Please design the cover that closes the underside of a car servo and supports its circuit board. Measure z from the cover's outer face, x and y from the case's centre.

- The case above is 40.5 x 20 mm with 1.4 mm corners. Its rim meets the cover at z 2.3. The room inside is 38.2 x 17.6 mm, from x −19.05 to 19.15, its corners cut off inside the screws.
- Four screws at x ±17.75, y ±7.75, shank 2 mm, head 3.5 mm across and 1.2 high, pull with 130 N each. Heads may not stand out.
- An O-ring of 0.6 mm cord runs round the joint, inside the screws. The case's rim has a rebate for it all round the room, 0.75 mm high, 0.5 mm wide at the joint and 0.3 mm at its top.
- The board's underside lies at z 2.6. It is 15.4 mm wide, with small parts facing down.
- At the −x end the lead's soft flange, 7.2 mm wide, stands on the cover at z 3.05.

It meets grit and splashes. We build 30,000 servos a year, one cover each.

The screws set the thickness. Each head sinks into a pocket 1.2 mm deep and bears on the remaining 1.1 mm of solid plastic: 130 N on 5.8 mm² is 22 MPa, which glass-filled nylon carries. The pockets open outward at the corners.

Between the screws the cover is hollowed to a 1 mm floor, which leaves 1.6 mm under the board for its parts. Four small ledges hold the board at its long edges.

A lip, 0.85 mm thick and 1.3 high, enters the case with 0.05 mm play. It centres the cover and carries the stretched O-ring; its top edge is chamfered to lead it in. At the −x end it drops to 0.75 mm, so that the lead's flange can stand on it.

The part is injection moulded through a pin gate. The gate sits in a dimple 0.4 mm deep, so its mark doesn't stand proud, and the floor is thickened behind it. A bevel runs round the outer edge, and there is a shallow field for lettering.

The model, in build123d:

```python
"""Bottom cover. Z runs from its outer face into the case; the origin is on the servo's output axis, so the case's centre lies at x = 10.25."""

import math
from build123d import *

CASE_L, CASE_W, CASE_R = 40.5, 20, 1.4
OUTPUT_FROM_END = 10
MID_X = CASE_L / 2 - OUTPUT_FROM_END
WALL = 1.2
ROOT_R = 0.3
RIM_Z = 1.2
MIDDLE_Z = 2.3
ROOM_REACH = CASE_W / 2 - WALL
SHARP_REACH = 7
LIP_T = 0.85
LIP_H = 1.3
LIP_PLAY = 0.05
ENTRY = 0.3
LIP_REACH = ROOM_REACH - LIP_PLAY
GLAND_H = 0.75
SCREW_PITCH_X, SCREW_PITCH_Y = 35.5, 15.5
SCREWS = [(MID_X + i * SCREW_PITCH_X / 2, j * SCREW_PITCH_Y / 2) for i in (-1, 1) for j in (-1, 1)]
SCREW_HOLE = 2.2
BEVEL, BLEND_R, POCKET_R = 1.3, 0.8, 2.1
FIELD_L, FIELD_W, FIELD_AT, FIELD_DEPTH = 15, 3.2, (3.5, -5.8), 0.15
DIMPLE_X, DIMPLE_D, DIMPLE_DEPTH, PIP_D = 12, 2.8, 0.4, 0.9
FLOOR_T = 1
MOTOR_RELIEF = 0.1
BOARD_W = 15.4
BOARD_Z = 2.6
LEDGES = [(x, j * (BOARD_W / 2 - 0.1)) for x in (0, 17) for j in (-1, 1)]
FLANGE_W = 7.2
FLANGE_T = 1.2
BOTTOM = (Align.CENTER, Align.CENTER, Align.MIN)


def outline(inset, z):
    """The case's rounded rectangle, set in by inset, at height z."""
    with BuildSketch(Plane.XY.offset(z)) as plan:
        with Locations((MID_X, 0)):
            RectangleRounded(CASE_L - 2 * inset, CASE_W - 2 * inset, max(CASE_R - inset, 0.5))
    return plan.sketch


def room_plan(reach, z, relief=0):
    """The plan of the sealed rooms at height z, with its corners cut off inside the screws; relief lengthens it at the +x end."""
    with BuildSketch(Plane.XY.offset(z)) as plan:
        with Locations((MID_X + relief / 2, 0)):
            Rectangle(CASE_L - CASE_W + relief + 2 * reach, 2 * reach)
        chamfer(plan.vertices(), reach * (2 - math.sqrt(2)))
        fillet(plan.vertices(), reach - SHARP_REACH)
    return plan.sketch


def band(reach, width, z, relief=0):
    """A strip all round the room, from reach inward."""
    return room_plan(reach, z, relief) - room_plan(reach - width, z, relief)


with BuildPart() as cover:
    extrude(outline(0, 0), MIDDLE_Z)
    # A bevel all round, blended into the sides
    chamfer(cover.edges().group_by(Axis.Z)[0], BEVEL)
    fillet(cover.edges().filter_by(Plane.XY).group_by(Axis.Z)[1], BLEND_R)
    # A pocket for each screw head, which bears on solid plastic
    with BuildSketch():
        for x, y in SCREWS:
            out_x, out_y = math.copysign(1, x - MID_X), math.copysign(1, y)
            with Locations((x, y)):
                Circle(POCKET_R)
            with Locations((x + out_x, y + out_y * POCKET_R)):
                Rectangle(2 * POCKET_R + 2, 2 * POCKET_R)
            with Locations((x + out_x * POCKET_R, y)):
                Rectangle(2 * POCKET_R, 2 * 1.4)
    extrude(amount=RIM_Z, mode=Mode.SUBTRACT)
    fillet([e for e in cover.edges().group_by(Axis.Z)[0].filter_by(GeomType.LINE) if e.length > 5], 2 * BLEND_R)
    with Locations(*SCREWS):
        Cylinder(SCREW_HOLE / 2, MIDDLE_Z, align=BOTTOM, mode=Mode.SUBTRACT)
    # The lip that carries the gasket, lowered under the strain relief
    extrude(band(LIP_REACH, LIP_T, MIDDLE_Z, MOTOR_RELIEF), LIP_H)
    chamfer(cover.faces().sort_by(Axis.Z)[-1].outer_wire().edges(), ENTRY)
    with Locations((-LIP_REACH, 0, MIDDLE_Z + GLAND_H)):
        Box(2 * FLANGE_T + 1, FLANGE_W + 0.2, LIP_H, align=BOTTOM, mode=Mode.SUBTRACT)
    # Hollow, and the board's ledges
    with BuildPart(mode=Mode.SUBTRACT) as hollow:
        extrude(room_plan(LIP_REACH - LIP_T, FLOOR_T, MOTOR_RELIEF), MIDDLE_Z)
        fillet(hollow.edges().group_by(Axis.Z)[0], ROOT_R)
    with Locations(*[(x, y, FLOOR_T) for x, y in LEDGES]):
        Box(1, 1, BOARD_Z - FLOOR_T, align=BOTTOM)
    # Lettering field, and the gate's dimple with its pip
    with Locations(FIELD_AT):
        Box(FIELD_L, FIELD_W, FIELD_DEPTH, align=BOTTOM, mode=Mode.SUBTRACT)
    with Locations((DIMPLE_X, 0)):
        Cone(DIMPLE_D / 2, DIMPLE_D / 2 - 0.2, DIMPLE_DEPTH, align=BOTTOM, mode=Mode.SUBTRACT)
        Cone(PIP_D / 2, PIP_D / 2 + 0.05, DIMPLE_DEPTH, align=BOTTOM)
    with Locations((DIMPLE_X, 0, FLOOR_T)):
        Cone(DIMPLE_D / 2 + 0.6, DIMPLE_D / 2, 0.25, align=BOTTOM)

result = cover.part
```
